This piece is the end tine of an excavator's root rake. It digs, and it also closes the ends of the rake's two cross tubes and joins them.

Positions are from the upper tube's axis, with the rake upright and its front toward the cab:
- Upper tube: 100 mm square, level. Lower tube: the same section, axis 112 mm forward and 582 mm below, its top leaning back 26°. Both butt against the tine's inner face and are welded all round with 8 mm fillets.
- A hard pad, 80 mm long and 16 mm thick, lies on the tine's front edge at 38° to the ground. Its upper end is 280 mm forward and 729 mm below; its lower edge is 345 mm forward and 775 mm below.
- Loads at the pad's nose: 35 kN rearward, or 5 kN sideways.
- Roots must ride up the front edge and gather in its hollow.
- Stony, wet soil. 300 a year.

The tine is a cantilever that also has to survive stones. If the upper tube held it alone, the section just below that tube would see 35 kN × 725 mm / (16 × 145² / 6) = 453 MPa. But the lower tube holds it too, so the bending peaks there, where the tine is 140 mm deep: 35 kN × 193 mm / (16 × 140² / 6) = 129 MPa. S355 would bear that, but stony soil would soon wear it away. I use 16 mm quenched wear plate of 450 HB, which yields at about 1,200 MPa and can be welded.

The profile is laser cut, curve included, so the plate stands on edge to the digging force. Above, it is 145 mm deep, which leaves 22 mm in front of and behind the upper tube for the fillets. Below, the front edge is one concave arc that carries roots upward, and the tine tapers so that it enters the soil.

The pad's seat is a 62 mm flat at 38°. A 13 mm step at its top backs the pad through a 1 mm weld gap. The tine ends short of the pad's nose, so the pad meets the ground first.

The model, in OpenSCAD:

```openscad
/*
Outer tine, flat as it is cut.

x runs toward the back of the rake and y upward. The origin is 775 mm below the upper tube's axis.
*/

$fn = 96;                       // also the number of segments in each arc of the edges

PLATE_T = 16;
TINE_H = 842;
TINE_DEPTH = 145;
TINE_TOP_R = 12;
FRONT_CURVE_Z = 602;
BACK_CURVE_Z = 562;
BACK_KNEE = [-22, 192];
BACK_HEEL = [-203, 18];
SEAT_TOP = [-279, 47];
SEAT_ANGLE = 38;
SEAT_L = 62;
SEAT_STEP = 13;
NOSE_H = 6;                     // ends above the pad's lower edge; drawn without the weld round it
NOSE_R = 4;

function way(angle) = [cos(angle), sin(angle)];

seat_down = way(180 + SEAT_ANGLE);
seat_out = way(90 + SEAT_ANGLE);

front = -TINE_DEPTH / 2;
back = TINE_DEPTH / 2;
step = SEAT_TOP + seat_out * SEAT_STEP;
seat_end = SEAT_TOP + seat_down * SEAT_L;
nose = seat_end - seat_out * NOSE_H;

// angle from the heading to the chord, half of the arc's sweep
function swing(from, heading, to) =
    atan2(cross(way(heading), to - from), way(heading) * (to - from));

// points of the arc that leaves "from" along the heading and ends at "to", without "from" itself
function tangent_arc(from, heading, to, n = $fn) =
    let (a = swing(from, heading, to), chord = norm(to - from))
    [for (k = [1:n]) from + chord * sin(a * k / n) / sin(a) * way(heading + a * k / n)];

// points of a corner rounded to radius r
function round_corner(before, corner, after, r) =
    let (
        u = (before - corner) / norm(before - corner),
        v = (after - corner) / norm(after - corner),
        setback = r / tan(acos(u * v) / 2),
        start = corner + u * setback
    )
    [start, each tangent_arc(start, atan2(-u.y, -u.x), corner + v * setback, $fn / 4)];

function reverse(points) = [for (i = [len(points) - 1:-1:0]) points[i]];

back_top = [back, TINE_H];
back_curve = [back, BACK_CURVE_Z];
front_top = [front, TINE_H];
front_curve = [front, FRONT_CURVE_Z];
knee_heading = -90 + 2 * swing(back_curve, -90, BACK_KNEE);

module tine() {
    linear_extrude(PLATE_T)
        polygon([
            // back edge and seat, from the top down
            each round_corner(front_top, back_top, back_curve, TINE_TOP_R),
            back_curve,
            each tangent_arc(back_curve, -90, BACK_KNEE),
            each tangent_arc(BACK_KNEE, knee_heading, BACK_HEEL),
            each round_corner(BACK_HEEL, nose, seat_end, NOSE_R),
            seat_end,
            SEAT_TOP,
            // front edge, from the seat's step up to the top
            each reverse(tangent_arc(front_curve, -90, step)),
            front_curve,
            each round_corner(front_curve, front_top, back_top, TINE_TOP_R)
        ]);
}

tine();
```
